Two swinging steel hooks pull a circuit breaker into its frame, one at each side wall. Each needs a pivot on the wall's inner face, so 4,000 pivots are needed a year.

- The hook is 6 mm thick with a 14 mm bore, and swings 62.5°. It must stay on the pivot and turn freely.
- The wall is 3 mm sheet with a 6.6 mm hole on the pivot's axis, reachable from outside.
- A sliding rail passes 11 mm inside the wall.
- The head of a pin on the moving breaker passes below the pivot; its top is 15 mm under the axis.
- Half of the 1,150 N racking force acts on the hook 42 mm above the axis, and its drive acts 110 mm below, both the same way. The pivot bears 575 x (1 + 42/110) = 795 N.
- Slow movement, greased, dry indoor air.

The pivot is a short headed stud, turned and milled in one holding from free-cutting steel and zinc plated. At 795 N the bearing pressure is only 795/(14 x 6) = 9.5 MPa, so it needs no hardening and no bush.

- The journal is 13.94 mm across and 7.2 mm long. That leaves the 6 mm hook 1.2 mm of end play, so tightening can't clamp it.
- A 20 mm head overlaps the bore by 3 mm, and by 1.5 mm at its two flats, and keeps the hook on. It stays 5 mm clear of the pin head that passes below.
- The whole stud is 9.7 mm long and ends 1.3 mm short of the rail.
- An M6 thread runs right through, for a bolt from outside. Friction under the stud's flat end has to carry the side load: 795/0.15 = 5.3 kN of clamping, where a grade 8.8 bolt gives about 9 kN. The short peak as the breaker's contacts first engage is to be tested.
- The flats are 17 mm across, for a spanner that holds the stud while the bolt is tightened, before the rail is fitted. A plain round head would leave that to friction: at 9 kN and a friction of 0.15 the thread drags the stud round with about 5.6 N m and its flat end resists with about 6.8 N m, which a trace of grease there would undo.

The model, in build123d:

```python
"""Hook stud."""

from math import dist
from build123d import *

ZERO = (0, 0)
REAR = (0, 1, 0)
UP = (0, 0, 1)
CUT = Mode.SUBTRACT
PLAY = 0.06  # off a shaft that runs in a reamed hole
LEAD = 0.5  # chamfer on the end of a shaft
SIDE_T, SIDE_OUT = 3, 202.5
SIDE_IN = SIDE_OUT - SIDE_T
HOOK_X = 192.5


def outline(*points, r=0):
    """A polygon whose corners are rounded by r, or by a point's third number."""
    clockwise = sum((b[0] - a[0]) * (b[1] + a[1]) for a, b in zip(points, points[1:] + points[:1])) > 0
    with BuildSketch() as s:
        Polygon(*[p[:2] for p in (points[::-1] if clockwise else points)], align=None)
        for radius in {p[2] if len(p) > 2 else r for p in points} - {0}:
            corners = [p for p in points if (p[2] if len(p) > 2 else r) == radius]
            fillet([v for v in s.vertices() if any(dist((v.X, v.Y), p[:2]) < 1e-4 for p in corners)], radius)
    return s.sketch


def discs(points, d):
    with BuildSketch() as s, Locations(*points):
        Circle(d / 2)
    return s.sketch


def prism(plane, sketch, length, mode, taper):
    if not taper:
        return extrude(plane * sketch, length, mode=mode)
    drafted = extrude(sketch, abs(length), taper=taper, mode=Mode.PRIVATE)
    return add(plane * (drafted if length > 0 else drafted.mirror(Plane.XY)), mode=mode)


def along_z(sketch, z0, z1, mode=Mode.ADD, taper=0):
    """Extrudes a sketch in (x, y)."""
    return prism(Plane.XY.offset(z0), sketch, z1 - z0, mode, taper)


def turned(axis, start, *steps, lead=(0, 0)):
    """Revolves steps of (diameter, end) that follow each other along the axis from start; lead chamfers the two ends."""
    profile = [(start, 0)]
    for d, end in steps:
        profile += [(profile[-1][0], d / 2), (end, d / 2)]
    if lead[0]:
        profile[1:2] = [(start, steps[0][0] / 2 - lead[0]), (start + lead[0], steps[0][0] / 2)]
    if lead[1]:
        profile[-1:] = [(end - lead[1], d / 2), (end, d / 2 - lead[1])]
    plane = Plane((0, 0, 0), x_dir=axis.direction, z_dir=REAR if axis == Axis.Z else UP)
    return revolve(plane * outline(*profile, (end, 0)), axis)


with BuildPart() as p:
    turned(Axis.Z, 0, (14 - PLAY, SIDE_IN - HOOK_X + 0.2), (20, 9.7), lead=(LEAD, LEAD))
    along_z(discs([ZERO], 6), 0, 10, CUT)
    for s in (-1, 1):  # flats 17 across, for the spanner that holds the stud while its bolt is tightened
        along_z(outline((-10, s * 8.5), (10, s * 8.5), (10, s * 11), (-10, s * 11)), 0, 10, CUT)

result = p.part
```
